- Weatherproof cover of a camera pan-tilt head, IP66.
- Datum: pan axis; z = 0 at the cover's rim. Front is −y.
- Rim: seals on a gasket, 110 mm square, corner radius 14, 2.5 wide.
- Fixing: 2.9 mm tapping screws from below at x = ±47.5, y = ±30, through a deck whose top is at z = 13.5.
- Tilt axis: along x at z = 47. Its 13 mm trunnions pass out both sides, with 11 × 1.5 O-rings at x = −32 and 22.
- Inside, the drive needs 30 mm radius about that axis.
- Outside, a rocker swings ±26°: sides at x = −34.5 and 24.5, bridge at 44 mm radius. Nuts within 4 mm of x = 0 reach in to 40 mm.
- Front: keypad 73 × 21 at (2.5, 11.5), with its tail at (−24, 13); display 18 × 9 × 1 at (27.5, 13). Rear: USB-C socket 12 × 6 at (4, 25).
- 200 yearly.

The cover must enclose a drive that stands above its roof and still let a rocker swing close round it. Sintered PA12 makes the hollow hump, posts and openings in one piece, with no mould to pay off on 200 a year.

The hump has a 42 mm radius about the tilt axis, 2 mm inside the rocker's bridge. Nuts under that bridge would strike it, so a band 10.5 mm wide in the middle drops to 36 mm.

General walls are 2.5 mm. The hump's end walls are 3 mm, because the O-rings run in them: a 13.3 mm bore squeezes the 1.5 mm ring to 1.15. A cone at each mouth leads the ring in. Sintering leaves a bore at about Ra 10 µm, several times too rough for a ring that turns in it: both are printed at 12.9 mm, then bored and polished to 13.3. One bar, passed through from the side, bores both in one setting and keeps them in line. The model shows them finished, so 0.4 mm comes off both diameters in the file for printing.

Four 7 mm posts take the screws from below, so no screw hole breaks the outside. Thin webs tie them to the walls. The keypad lies in a 0.6 mm recess. In an opening that ran through at its own 18 × 9, the display's glass would have no ledge, and a push could drive it in and break the seal. So it lies in a pocket with 0.2 mm of play all round, glued with an unbroken bead on a ledge 1.5 mm wide all round, 1 mm below the outside. That leaves 15.4 × 6.4 mm for the display's tail. Shallow grooves mark both sides.

The model, in CadQuery:

```python
"""Upper shell. The origin is on the pan axis, 53 below the rim: take 53 from a z here to get the brief's."""

import math
import cadquery as cq

HEAD, HEAD_R, WALL = 110, 14, 2.5
HEAD_SEAM = 51
HEAD_TOP = 91
HEAD_CHAMFER = 5
GASKET_GAP = 2
TILT_Z = 100
HUMP_R, HUMP_X, HUMP_HALF, BAND_R, BAND_HALF = 42, -5, 28.5, 36, 5.25
SIDE_RIBS, SIDE_RIB_PITCH, SIDE_RIB_LOW = 15, 4, 62
PANEL_X, PANEL_Z, PANEL_W, PANEL_H = 2.5, 64.5, 73, 21
KEY_Z = 66
DISPLAY_X = 27.5
POSTS = [(x, y) for x in (-47.5, 47.5) for y in (-30, 30)]
DECK_Z = 63
DECK_T = 3.5
TRUNNION_D = 13


def head(size, r, low, high, bevel):
    return (
        cq.Workplane("XY", origin=(0, 0, low))
        .rect(size, size)
        .extrude(high - low)
        .edges("|Z")
        .fillet(r)
        .faces(">Z")
        .edges()
        .chamfer(bevel)
    )


def hump(radius, left, right, low):
    return (
        cq.Workplane("YZ", origin=(left, 0, 0))
        .moveTo(-radius, low)
        .lineTo(-radius, TILT_Z)
        .threePointArc((0, TILT_Z + radius), (radius, TILT_Z))
        .lineTo(radius, low)
        .close()
        .extrude(right - left)
    )


def pocket(w, l, r, low, high, at):
    return (
        cq.Workplane("XZ", origin=(0, -low, 0))
        .center(*at)
        .rect(w, l)
        .extrude(high - low)
        .edges("|Y")
        .fillet(r)
    )


left, right, rim = HUMP_X - HUMP_HALF, HUMP_X + HUMP_HALF, HEAD_SEAM + GASKET_GAP

shell = head(HEAD, HEAD_R, rim, HEAD_TOP, HEAD_CHAMFER)
for start, end in ((left, -BAND_HALF), (BAND_HALF, right)):
    shell = shell.union(
        hump(HUMP_R, start, end, HEAD_TOP).faces("<X or >X").edges("not <Z").fillet(1)
    )
shell = shell.union(hump(BAND_R, -BAND_HALF, BAND_HALF, HEAD_TOP))
shell = shell.union(
    cq.Workplane("XY", origin=(0, 0, HEAD_TOP))
    .rect(2 * BAND_HALF, 2 * (BAND_R + 3))
    .extrude(TILT_Z - 1 - HEAD_TOP)
)

room = (
    head(HEAD - 2 * WALL, HEAD_R - WALL, rim, HEAD_TOP - WALL, HEAD_CHAMFER - 1.4)
    .union(hump(HUMP_R - WALL, left + 3, -BAND_HALF - WALL, HEAD_TOP - WALL))
    .union(hump(HUMP_R - WALL, BAND_HALF + WALL, right - 3, HEAD_TOP - WALL))
    .union(hump(BAND_R - WALL, left + 3, right - 3, HEAD_TOP - WALL))
)
shell = shell.cut(room)

post_low = DECK_Z + DECK_T
for x, y in POSTS:
    wall_x = math.copysign(HEAD / 2 - 1, x)
    post = cq.Workplane("XY", origin=(x, y, post_low)).circle(3.5).extrude(HEAD_TOP - 3.5 - post_low)
    web = (
        cq.Workplane("XY", origin=((x + wall_x) / 2, y, post_low + 1))
        .rect(abs(wall_x - x), 2)
        .extrude(HEAD_TOP - HEAD_CHAMFER - post_low - 1)
    )
    shell = shell.union(post).union(web)
shell = shell.cut(
    cq.Workplane("XY", origin=(0, 0, post_low)).pushPoints(POSTS).circle(2.3 / 2).extrude(11)
)

# the trunnions' O-rings run here; printed 0.4 small, then bored and polished, but drawn to size
bore_r = TRUNNION_D / 2 + 0.15
shell = shell.cut(
    cq.Workplane("XY", origin=(0, 0, TILT_Z))
    .polyline(
        [
            (left, 0),
            (left, bore_r + 0.5),
            (left + 0.5, bore_r),
            (right - 0.5, bore_r),
            (right, bore_r + 0.5),
            (right, 0),
        ]
    )
    .close()
    .revolve(360, (0, 0, 0), (1, 0, 0))
)

# grooves on both sides
shell = shell.cut(
    cq.Workplane("XY", origin=(0, 0, SIDE_RIB_LOW))
    .rarray(HEAD, SIDE_RIB_PITCH, 2, SIDE_RIBS)
    .rect(1.2, SIDE_RIB_PITCH / 2)
    .extrude(HEAD_TOP - SIDE_RIB_LOW)
)

shell = shell.cut(pocket(PANEL_W + 0.4, PANEL_H + 0.4, 2.2, HEAD / 2 - 0.6, HEAD / 2, (PANEL_X, PANEL_Z)))
shell = shell.cut(pocket(18.4, 9.4, 1.7, HEAD / 2 - 1, HEAD / 2, (DISPLAY_X, KEY_Z)))  # the display's glass is glued to this pocket's floor
shell = shell.cut(pocket(15.4, 6.4, 1, HEAD / 2 - WALL, HEAD / 2, (DISPLAY_X, KEY_Z)))  # for the display's tail
shell = shell.cut(pocket(8, 2, 0.9, HEAD / 2 - WALL, HEAD / 2, (-24, KEY_Z)))  # for the keypad's tail
shell = shell.cut(pocket(12.1, 6.1, 2.5, -HEAD / 2, WALL - HEAD / 2, (4, 78)))  # USB-C socket

result = shell
```
